Each side of each coil in our servo motor needs insulating from the iron and from the coil next to it. There are twelve teeth with two sides each, so 1.2 million a year.

In section, from the shaft's axis with y along the tooth: the flank is at x = 2.1 from y = 14.45 to 24.2. Below 14.45 the tooth widens to 2.6 at y = 13.8. At y = 24.2 a flat yoke face runs out to the slot's middle plane, 15 degrees off the tooth. The iron is 54 mm long. Plastic end pieces continue the flank and yoke face for 2.5 mm beyond each end; beyond the slot they also have a wall from y = 24.2 outward.

The coil is wound with your part already in place. Its wires come within 0.26 mm of the middle plane, and its end turns bulge outside the iron. Supply 200 V, winding up to 130 °C, varnished afterwards.

With 0.26 mm between wire and middle plane, the insulation must be a film: 0.19 mm of PET plus 0.02 mm of play fits. Moulded walls that thin and 58 mm long would be hard to fill.

One strip does every job. A 1.4 mm lip hooks over the widening tip, then the film follows the flank and the yoke face. A 10.6 mm flap remains, which stays open for the winder and is folded down the slot's middle afterwards. The neighbour's flap lies against it, so two films part the coils.

The strip is 58 mm long and laps each end piece by 2 mm. The flap has ears that stand out a further 2.5 mm at each end, between the bulging end turns. They begin 1.1 mm from the fold, so they clear the end pieces' walls. A steel-rule die cuts the blank, and hot folding sets the bends.

The part in CadQuery (millimetres):

```python
"""Slot liner. It wraps one side of a coil. The flap is folded down after winding; two flaps part the phases in each slot."""

import math
import cadquery as cq

SEGMENTS = 12
STACK = 54
TOOTH_W, TOOTH_TIP_W, TIP_Y, NECK_Y, YOKE_Y = 4.2, 5.2, 13.8, 14.45, 24.2
LINER_T, LINER_LIP, FLAP_L, FLAP_PLAY = 0.19, 1.4, 10.6, 0.02
LINER_LAP, FLAP_EAR, EAR_W = 2, 2.5, 9.5  # the liner laps each insulator; the flap's ears stand further out, between the end turns
NECK_ANGLE = math.degrees(math.atan2((TOOTH_TIP_W - TOOTH_W) / 2, NECK_Y - TIP_Y))


def turned(point, degrees):
    """A point of the plane, turned about the origin."""
    c, s = math.cos(math.radians(degrees)), math.sin(math.radians(degrees))
    return point[0] * c - point[1] * s, point[0] * s + point[1] * c


def outline(corners):
    """A closed outline from its corners (x, y), or (x, y, radius) where they are rounded. The first corner is sharp."""
    points = [cq.Vector(c[0], c[1]) for c in corners]
    wire = cq.Workplane("XY").moveTo(*corners[0])
    for k, c in enumerate(corners[1:], 1):
        if len(c) == 3:
            start, middle, end = rounded_corner(points[k - 1], points[k], points[(k + 1) % len(points)], c[2])
            wire = wire.lineTo(start.x, start.y).threePointArc((middle.x, middle.y), (end.x, end.y))
        else:
            wire = wire.lineTo(*c)
    return wire.close()


def beside(points, distance):
    """The line through these points, shifted to its right."""
    ways = [(cq.Vector(b) - cq.Vector(a)).normalized() for a, b in zip(points, points[1:])]
    rights = [cq.Vector(way.y, -way.x) for way in (ways[0], *ways, ways[-1])]
    return [(cq.Vector(p) + (a + b) * (distance / (1 + a.dot(b)))).toTuple()[:2] for p, a, b in zip(points, rights, rights[1:])]


def rounded_corner(before, corner, after, radius):
    """Start, middle and end of the arc that rounds a corner."""
    back, ahead = (before - corner).normalized(), (after - corner).normalized()
    half = math.acos(back.dot(ahead)) / 2
    reach, rise = radius / math.tan(half), radius / math.sin(half) - radius
    return [corner + back * reach, corner + (back + ahead).normalized() * rise, corner + ahead * reach]


def slope(height, degrees):
    return height * math.tan(math.radians(degrees))


def liner_corners():
    """The liner's outside: a lip over the tooth's tip, the flank, the yoke's face, and a flap down the middle of the slot."""
    half = 180 / SEGMENTS
    neck, corner = cq.Vector(TOOTH_W / 2, NECK_Y), cq.Vector(slope(YOKE_Y, half) - FLAP_PLAY, YOKE_Y)
    lip, flap = neck + cq.Vector(turned((0, -LINER_LIP), NECK_ANGLE)), corner + cq.Vector(turned((0, -FLAP_L), -half))
    return [p.toTuple()[:2] for p in (lip, neck, cq.Vector(TOOTH_W / 2, YOKE_Y), corner, flap)]


outside, inside = liner_corners(), beside(liner_corners(), LINER_T)
section = [outside[0], *[(*p, 2 * LINER_T) for p in outside[1:-1]], outside[-1], inside[-1], *[(*p, LINER_T) for p in inside[-2:0:-1]], inside[0]]
ear = [(cq.Vector(outside[-1]) + cq.Vector(turned((0, EAR_W), -180 / SEGMENTS))).toTuple()[:2], outside[-1]]

liner = outline(section).extrude(STACK / 2 + LINER_LAP, both=True)
ears = outline([*ear, *beside(ear, LINER_T)[::-1]]).extrude(STACK / 2 + LINER_LAP + FLAP_EAR, both=True)

result = liner.union(ears)
```
